A driverless vehicle's steel foot ends well above the floor. Along the rear, the remaining gap should be closed against shoe tips and loose items, without anything rigid near the ground.

- The foot's lower edge is 48 mm above the floor. Its inner face is flat and upright from there to 71 mm.
- The inner faces at the left and right sides are 956 mm apart.
- Similar closures along the sides end just in front of this one.
- The floor is uneven by up to 5 mm, and this part should not drag on it.
- If it meets an obstacle, it must give way and spring back.
- Oil drips are possible.
- One per vehicle, 20 a year.

Whatever hangs this low must yield, so the skirt is a strip of 3 mm NBR rubber, which also withstands oil. A straight strip needs no mould; it is cut from sheet.

It hangs to 8 mm above the floor, 3 mm clear of the worst unevenness, and so closes 40 mm of the 48 mm gap. The upper 12 mm lies against the foot's inner face and is bonded there. Over the full length that gives about 114 cm² of glue area. The strip is therefore 52 mm high.

Its length is 954 mm, which leaves 1 mm at each end between the side faces. It runs behind the ends of the side closures, so the corners are covered too.

The part in build123d (millimetres):

```python
"""Back skirt."""

from build123d import *

SHEET = 3
STRIP_D = 36
STRIP_LEAD = 10  # a contact strip stands so far proud of the steel below it
TOWER_HALF = 455
FLARE = STRIP_D - STRIP_LEAD
SKIRT_Z = (8, 60)


def outline(*corners):
    """A closed sketch through corners (x, y), or (x, y, radius) where they are rounded."""
    if sum(a[0] * b[1] - a[1] * b[0] for a, b in zip(corners, corners[1:] + corners[:1])) < 0:
        corners = corners[::-1]
    with BuildSketch() as sketch:
        Polygon(*[c[:2] for c in corners], align=None)
        for c in corners:
            if len(c) > 2:
                fillet(sketch.vertices().sort_by_distance((c[0], c[1], 0))[0], c[2])
    return sketch.sketch


def oblong(x0, x1, y0, y1, r=0):
    return outline(*[(x, y, r) if r else (x, y) for x, y in ((x0, y0), (x1, y0), (x1, y1), (x0, y1))])


SKIRT_OUT = FLARE - SHEET
length = 2 * (TOWER_HALF + SKIRT_OUT) - 2

with BuildPart() as p:
    extrude(Plane.XZ * oblong(-length / 2, length / 2, *SKIRT_Z), -SHEET)

result = p.part
```
